In the torso of a small humanoid, a battery will lie on the floor between two side walls. The part wanted here closes that space in front and above, and braces the walls. Ten are needed a year.

Datum: midway between the walls, on the shoulder axis, at the underside of the floor; y rearward, z up, in mm.

- Walls: inner faces x ±55, front edges y −28. Their 3 mm holes are at (y, z) = (−19.5, 19.5), (−19.5, 32.3) and (12, 32.3).
- Floor: top at z 2, meeting the walls in a 2 mm inside radius; screw heads up to z 4.
- Battery: 90 × 35 × 25.
- Shoulder drives hang down to z 39.9.
- Leads with plugs of 13 × 5 must pass from the floor up into the chest.
- An outstretched, loaded arm pushes its wall sideways with 7 N at the upper holes.

Front and roof come from one piece of 1.5 mm 5052-H32, laser-cut and folded, so the edge between them needs no screws. The roof's top is at z 38.5, which leaves 1.4 mm under the shoulder drives and 33 mm above the floor's screw heads for the 25 mm battery.

Both faces have side flanges against the walls. The roof's flange hangs to z 27.5 and the front's ends at z 26, so they share one plane without touching. Each leaves at least 4.8 mm from a clinch nut's centre to its edges, and the six nut holes are drilled after folding.

At the foot the front narrows to x ±49, clear of the radius between floor and wall, and stops 0.2 mm above the floor.

A push of 7 N is little for this sheet, so about two fifths of front and roof can be opened: four windows in front, and eight in the roof, the smallest 15.5 × 14 mm, which let the plugs through. The upright ribs between them are 6.5 mm wide.

CAD program (build123d, mm):

```python
"""Bay panel. Front and roof of the battery bay."""

from build123d import *

THIN, THICK = 1.5, 2
CLINCH_HOLE = 4.2
PLAY = 0.2  # between the front's foot and the floor
FIT = 0.1  # at each side of what slides into a folded channel; the channels are folded against a width gauge
CLINCH_EDGE = 4.8  # least from a clinch nut's centre to an edge
TORSO_W = 114
TORSO_FRONT = -28
TORSO_IN = TORSO_W / 2 - THICK
INSERT_X = TORSO_IN - FIT  # outer faces of the side flanges
FLANGE_SCREW = 6.2
FLANGE_H = FLANGE_SCREW + CLINCH_EDGE  # flanges that carry clinch nuts
LIP_X = 49
SHELF_Z, SHELF_REAR = 38.5, 18
BAY_SCREW_Y = -19.5
BAY_SCREWS = [(BAY_SCREW_Y, 19.5), (BAY_SCREW_Y, SHELF_Z - FLANGE_SCREW), (12, SHELF_Z - FLANGE_SCREW)]
BAY_WINDOWS, BAY_WINDOW_Z, BAY_WINDOW_H = [(13, 19.5), (37, 15.5)], 19, 26
X = Vector(1, 0, 0)
Y = Vector(0, 1, 0)
Z = Vector(0, 0, 1)
SIDES = (1, -1)


def patch(x0, x1, y0, y1, r=0, mode=Mode.ADD):
    with Locations(((x0 + x1) / 2, (y0 + y1) / 2)):
        RectangleRounded(abs(x1 - x0), abs(y1 - y0), r, mode=mode) if r else Rectangle(abs(x1 - x0), abs(y1 - y0), mode=mode)


def window(x, y, w, h, r=2):
    patch(x - w / 2, x + w / 2, y - h / 2, y + h / 2, r, Mode.SUBTRACT)


def contour(corners, r=0, mode=Mode.ADD):
    """A polygon; a corner (x, y, radius) has its own radius, the others have r."""
    with BuildSketch(mode=Mode.PRIVATE) as shape:
        Polygon(*[c[:2] for c in corners], align=None)
        for x, y, radius in [(*c, r)[:3] for c in corners]:
            if radius:
                fillet(shape.vertices().sort_by_distance((x, y))[0], radius)
    add(shape.sketch, mode=mode)


def both_sides(half):
    """The corners of an outline that is symmetric about x = 0."""
    return [*half, *[(-x, *rest) for x, *rest in reversed(half)]]


def holes(places, d):
    with Locations(*places):
        Circle(d / 2, mode=Mode.SUBTRACT)


def fold(axis_at, out_a, out_b, length, t):
    """A right-angle bend about a point on its axis, between two faces that look to out_a and out_b."""
    with BuildSketch(Plane(axis_at, x_dir=out_a, z_dir=out_a.cross(out_b)), mode=Mode.PRIVATE) as quarter:
        Circle(2 * t)
        Circle(t, mode=Mode.SUBTRACT)
        Rectangle(2 * t, 2 * t, align=Align.MIN, mode=Mode.INTERSECT)
    extrude(quarter.sketch, length / 2, both=True)


def across_x(x):
    """Sketch plane (y, z) at x."""
    return Plane.YZ.offset(x)


def across_y(y):
    """Sketch plane (x, z) at y."""
    return Plane.XZ.offset(-y)


t, axis_z = THIN, SHELF_Z - 2 * THIN
edge, front, foot = INSERT_X - 2 * t, TORSO_FRONT + 2 * t, THICK + PLAY
low, high, first = 11, SHELF_Z - FLANGE_H - 1.5, front + 0.5
with BuildPart() as bay:
    with BuildSketch(Plane.XY.offset(SHELF_Z)):
        contour(both_sides([(LIP_X, front), (LIP_X, first), (edge, first), (edge, SHELF_REAR)]))
        for s in SIDES:
            for x, w in BAY_WINDOWS:
                for y in (-12.5, 6.5):
                    window(s * x, y, w, 14, 2.5)
    extrude(amount=-t)
    with BuildSketch(across_y(TORSO_FRONT)):
        contour(both_sides([(LIP_X, axis_z), (LIP_X, high, 2), (edge, high), (edge, low), (LIP_X, low, 2), (LIP_X, foot, 1)]))
        for s in SIDES:
            for x, w in BAY_WINDOWS:
                window(s * x, BAY_WINDOW_Z, w, BAY_WINDOW_H, 3)
    extrude(amount=t, dir=Y)
    fold((0, front, axis_z), Z, -Y, 2 * LIP_X, t)
    for s in SIDES:
        with BuildSketch(across_x(s * INSERT_X)):
            contour([(first, axis_z), (first, SHELF_Z - FLANGE_H, 2), (SHELF_REAR, SHELF_Z - FLANGE_H, 2), (SHELF_REAR, axis_z)])
            contour([(front, low), (BAY_SCREW_Y + CLINCH_EDGE, low, 2), (BAY_SCREW_Y + CLINCH_EDGE, high, 2), (front, high)])
            holes(BAY_SCREWS, CLINCH_HOLE)
        extrude(amount=t, dir=-s * X)
        fold((s * edge, (first + SHELF_REAR) / 2, axis_z), Z, s * X, SHELF_REAR - first, t)
        fold((s * edge, front, (low + high) / 2), -Y, s * X, high - low, t)

result = bay.part
```
